A transfer car carries washed boxes on four wheels, two to a rail, each loaded with up to 900 N. The wheels have two flanges, 82 mm apart, that reach 10 mm below the tread. Measured from the leftmost wheel position, wheels travel over 3,120 mm; supports stand under the rail at 190, 1,910 and 3,600 mm, and the 80 mm wide foot of a fixed conveyor is centred on top at 3,600 mm. A cross tie beneath, at 700 mm, hangs half of a 180 kg stack on the rail when the car is away. The floor is hosed daily with detergent. Ten rails a year are needed.

Flanges 82 mm apart call for a rail 80 mm wide, with 1 mm of play on each side. Square tube of 80 x 80 x 4 mm in stainless 304 gives that width, a flat top for the wheels and a flat underside for the supports, and only has to be sawn.

The longest span is 1,720 mm. One wheel in its middle bends the tube with 900 x 1,720 / 4 = 387 Nm, which is 14 MPa, and it sinks by about 0.4 mm. The hanging stack bends it less.

The length is 3,780 mm: 140 mm beyond the leftmost wheel position, and 40 mm past the middle of the conveyor's foot, so that the foot stands wholly on the rail. The ends will be capped against dirt. A 6 mm hole in the underside, 60 mm from one end, vents the tube while it is welded shut. Left open, it would let the daily hosing drive detergent and dirt into the tube, so the hole is closed with a spot of weld once all welding on the rail is done and it has cooled.

The model, in CadQuery:

```python
"""Car rail. It lies along z from its left end, 140 mm to the left of the leftmost wheel position; -x is down."""

import cadquery as cq

TUBE_80 = {"w": 80, "h": 80, "wall": 4, "r": 6}
VENT = 6  # closed with a spot of weld once the welded rail has cooled
RAIL_L = 3780

stock = TUBE_80
length = RAIL_L

bore = (
    cq.Workplane("XY")
    .rect(stock["w"] - 2 * stock["wall"], stock["h"] - 2 * stock["wall"])
    .extrude(length)
    .edges("|Z")
    .fillet(stock["r"] - stock["wall"])
)
vent = cq.Workplane("YZ", origin=(-stock["w"] / 2, 0, 60)).circle(VENT / 2).extrude(stock["wall"])

result = (
    cq.Workplane("XY")
    .rect(stock["w"], stock["h"])
    .extrude(length)
    .edges("|Z")
    .fillet(stock["r"])
    .cut(bore)
    .cut(vent)
)
```
